A 55 kg indoor robot rolls on four swivel casters that are taller than its chassis is high. Each needs a support that holds it up through a hole in the chassis plate.

- Datum: the chassis plate's top face, on the caster's swivel axis. The plate is 5 mm steel and can be tapped. The hole is 92 mm across.
- The caster's top plate, 50 × 50 × 2.5 mm with M5 holes on a 38 mm square, must bear against a face 33 mm above the datum.
- Above the chassis plate, wheel and fork sweep a circle of up to 84 mm as they swivel.
- A notch in the bumper's flange leaves 144 × 60 mm on the plate, centred on the axis.
- Load: 270 N upward (the robot resting on two casters), up to 18 mm off the axis in any direction.
- Dry indoor air, wet mopping.
- 600 a year.

The caster pushes up from below, so the support is a hat whose feet are held down on the chassis. 3 mm DC01 sheet, laser-cut, bent and zinc-plated against mop water, needs no tool of its own.

The web's underside is 33 mm above the chassis plate. The legs are 98 mm apart inside, which clears the swivelling wheel and puts the feet outside the 92 mm hole. At 140 × 56 mm the piece fits the notch.

With the load 18 mm off centre, the nearer leg takes 270 × 68.5 / 101 = 183 N. At the caster's screw holes, 31.5 mm in, that is 5.8 N m on 45 mm of remaining width: 5,770 / 67.5 = 85 MPa, below the 140 MPa at which soft DC01 may start to yield.

The feet are pulled upward, so each has two M5 holes, 63 mm from the axis, where the screw heads clear the bends.

The part in CadQuery (millimetres):

```python
"""Caster bridge. z is measured from the floor, on the swivel axis; the chassis plate's top face is at z = 37."""

import cadquery as cq

CLEARANCE = {2.5: 2.9, 3: 3.4, 4: 4.5, 5: 5.5, 6: 6.6, 8: 9}

CHASSIS_Z = 32
CHASSIS_T = 5
CHASSIS_TOP = CHASSIS_Z + CHASSIS_T
CASTER_HEIGHT = 70
CASTER_HOLES = 19
BRIDGE_T, BRIDGE_W, BRIDGE_SPAN, BRIDGE_LENGTH = 3, 56, 98, 140


def hat(half_length, half_span, low, high, t, width):
    """A hat of sheet by its underside, bent with an inner radius of one thickness."""
    outer = half_span + t
    inner_bends = [(half_span, high), (outer, low + t)]
    outer_bends = [(half_span, low), (outer, high + t)]

    def at(corners):
        return lambda e: any(
            abs(abs(e.Center().x) - x) < 0.01 and abs(e.Center().z - z) < 0.01 for x, z in corners
        )

    return (
        cq.Workplane("XZ")
        .polyline([
            (-half_length, low), (-half_span, low), (-half_span, high),
            (half_span, high), (half_span, low), (half_length, low),
            (half_length, low + t), (outer, low + t), (outer, high + t),
            (-outer, high + t), (-outer, low + t), (-half_length, low + t),
        ])
        .close()
        .extrude(width / 2, both=True)
        .edges("|Y").filter(at(inner_bends)).fillet(t)
        .edges("|Y").filter(at(outer_bends)).fillet(2 * t)
    )


bridge = (
    hat(BRIDGE_LENGTH / 2, BRIDGE_SPAN / 2, CHASSIS_TOP, CASTER_HEIGHT, BRIDGE_T, BRIDGE_W)
    .faces(">Z").workplane(origin=(0, 0, 0))
    .rarray(2 * 63, 2 * 18, 2, 2)
    .hole(CLEARANCE[5])
    .faces(">Z").workplane(origin=(0, 0, 0))
    .rarray(2 * CASTER_HOLES, 2 * CASTER_HOLES, 2, 2)
    .hole(CLEARANCE[5])
)

result = bridge
```
